The tilting wrist of a glazing robot needs a pair of upright side plates, and 80 are made a year. The tilt axis is the datum: a 50 mm round boss, 74 mm long, lies on it. A 25 mm pin, 18 mm ahead and 120 above, takes a link's pull of up to 24.8 kN on each plate. Ahead stands a vertical cross plate whose rear face is at 92 mm, from 9.5 below the axis to 69.5 above, with a 12 mm horizontal plate on its top. Another 12 mm horizontal plate, with its underside 21.5 below the axis, runs forward from 92 mm to an upright swivel pin at 200. That lower plate carries 600 kg of glass and the frame that holds it. All these parts are steel and stay joined for good.

Each plate ties four things together: the boss, the link's pin and the two levels of the swivel joint. I draw its outline as a band round those points and cut it from 8 mm S355, which welds well to the rest.

Round the link's pin the plate has a 32 mm radius. Beside the 25 mm hole, 39 × 8 mm of steel remains, so 24.8 kN gives 79 MPa. The pin presses on the hole with 124 MPa.

The front edge stands straight at 92 mm, up to 85 mm high, and is welded to the cross plate and the upper plate. Below, a toe reaches forward under the lower plate to 174 mm. It supports that plate to within 26 mm of the swivel pin, where the glass's weight comes down.

The boss gets a 50.3 mm hole and is welded in. The pin's hole is reamed after welding, in line with the other plate's, so the pin goes through both.

CAD program (build123d, mm):

```python
"""Knuckle side."""

import math
from build123d import *

KNEE_PIN_D = 25
ROCKER_T = 8
WRIST_BOSS_OD = 50
LINK_PIN = (18, 120)
KNUCKLE_FACE = 92
HEAD_AXIS = 30
TONGUE_T = 12
TONGUE_GAP = 79
TONGUE_LOW = HEAD_AXIS - TONGUE_GAP / 2 - TONGUE_T
KNUCKLE_BAND = [(-8, -62, 18), (150, -62, 18), (168, TONGUE_LOW - 15, 6), (174, TONGUE_LOW, 0), (KNUCKLE_FACE, TONGUE_LOW, 0), (KNUCKLE_FACE, 85, 0), (*LINK_PIN, 32), (0, 0, 42)]


def sin(degrees):
    return math.sin(math.radians(degrees))


def cos(degrees):
    return math.cos(math.radians(degrees))


def polar(r, degrees, centre=(0, 0)):
    return centre[0] + r * cos(degrees), centre[1] + r * sin(degrees)


def bearing_to(a, b):
    return math.degrees(math.atan2(b[1] - a[1], b[0] - a[0]))


def band(circles):
    """The face inside a band laid anticlockwise round circles; r = 0 is a sharp corner, r < 0 a hollow one."""
    runs = []
    for (x0, y0, r0), (x1, y1, r1) in zip(circles, circles[1:] + circles[:1]):
        out = bearing_to((x0, y0), (x1, y1)) - math.degrees(math.acos((r0 - r1) / math.dist((x0, y0), (x1, y1))))
        runs.append((out, polar(r0, out, (x0, y0)), polar(r1, out, (x1, y1))))
    edges = []
    for (x, y, r), (came, _, arrive), (goes, leave, end) in zip(circles, runs[-1:] + runs[:-1], runs):
        if r:
            middle = came + (goes - came) % 360 / 2 if r > 0 else came - (came - goes) % 360 / 2
            edges.append(Edge.make_three_point_arc(arrive, polar(r, middle, (x, y)), leave))
        edges.append(Edge.make_line(leave, end))
    return Face(Wire(edges))


def holes(d, *centres):
    """Round holes in the sketch that is being drawn."""
    with Locations(*centres):
        Circle(d / 2, mode=Mode.SUBTRACT)


with BuildPart() as side:
    with BuildSketch():
        add(band(KNUCKLE_BAND))
        holes(WRIST_BOSS_OD + 0.3, (0, 0))
        holes(KNEE_PIN_D, LINK_PIN)
    extrude(amount=ROCKER_T)

result = side.part
```
